Between a crank and the lever that tilts a lamp's head, a link must hold two parallel pins 131.0 mm apart. Each pin has a nylon eye with a round socket of 4.3 mm that faces the other eye. The socket starts 14 mm from the pin's axis and ends at 5 mm on a floor sloped 30° from square; the two slopes mirror each other. The piece that joins the eyes carries 34 N of pull, which can act up to 8.3 mm to one side of the sockets' axis, and may see the same in compression if someone lifts the head. Indoor use; ten are wanted a year.

A pull of 34 N needs little metal, so the sockets decide the diameter: 4 mm drawn 6061-T6 rod leaves 0.3 mm for adhesive. With the pull off its axis, the stress is at most 34 / 12.6 + 34 x 8.3 / 6.3 = 47 MPa. If the head is lifted, the rod buckles only near π² x 69,000 x 12.6 / 131² = 500 N.

The bond is 9 mm long at each end, about 113 mm², and takes the pull at 0.3 MPa.

The ends are sawn at 30°, both in one clamping, and rest on the sockets' sloped floors. This sets the pin distance and keeps the eyes from twisting against each other. The length is 131 - 2 x 5 = 121 mm on the centreline and 123.3 mm on the long side. Nothing is threaded or drilled, so a saw does all the shaping.

CAD program (CadQuery, mm):

```python
"""Tilt rod, along z. z = 0 is the middle of one sloped end, 5 mm from its pin's axis; the long side faces +x."""

import cadquery as cq
from math import asin, cos, degrees, hypot, radians, sin, tan


def polar(radius, angle):
    return radius * cos(radians(angle)), radius * sin(radians(angle))


STOWED, TASK, AMBIENT = 0, 170, 270  # the lamp's three poses, in degrees that the ring on its base is turned, clockwise from above
HEIGHT = {STOWED: 160, TASK: 340, AMBIENT: 400}  # of the light, in mm
TILT = {STOWED: -90, TASK: -60, AMBIENT: 30}  # degrees of the beam above level
MITRE = 30  # a bonded tube or rod ends at this angle and seats on a slope, which clocks it
AXLE_Z = 295
ARM_L = 131
LIGHT_L, ON_FOOT = 37, 3.5  # the light lies this far along the beam from the head's pivot, and the foot raises it
ARM = {pose: degrees(asin((HEIGHT[pose] + ON_FOOT - polar(LIGHT_L, TILT[pose])[1] - AXLE_Z) / ARM_L)) for pose in HEIGHT}  # above level
CRANK_L, CRANK_AT, LEVER_L, LEVER_AT = 13.5, 102, 8, 82


def lever_pin(pose):
    """The rod's upper pin, from the axle."""
    (x, z), (dx, dz) = polar(ARM_L, ARM[pose]), polar(LEVER_L, LEVER_AT + TILT[pose] - TILT[TASK])
    return x + dx, z + dz


CRANK_PIN = polar(CRANK_L, CRANK_AT)
ROD_RUN = [b - a for a, b in zip(CRANK_PIN, lever_pin(TASK))]
ROD_L = hypot(*ROD_RUN)
ROD_D, ROD_END = 4, 5

outside = ROD_D
length = ROD_L - 2 * ROD_END

# side view between the two sloped ends, wider than the rod
slope = outside * tan(radians(MITRE))
between_ends = (
    cq.Workplane("XZ")
    .polyline([(-outside, slope), (outside, -slope), (outside, length + slope), (-outside, length - slope)])
    .close()
    .extrude(outside, both=True)
)

result = (
    cq.Workplane("XY", origin=(0, 0, -outside))
    .circle(outside / 2)
    .extrude(length + 2 * outside)
    .intersect(between_ends)
)
```
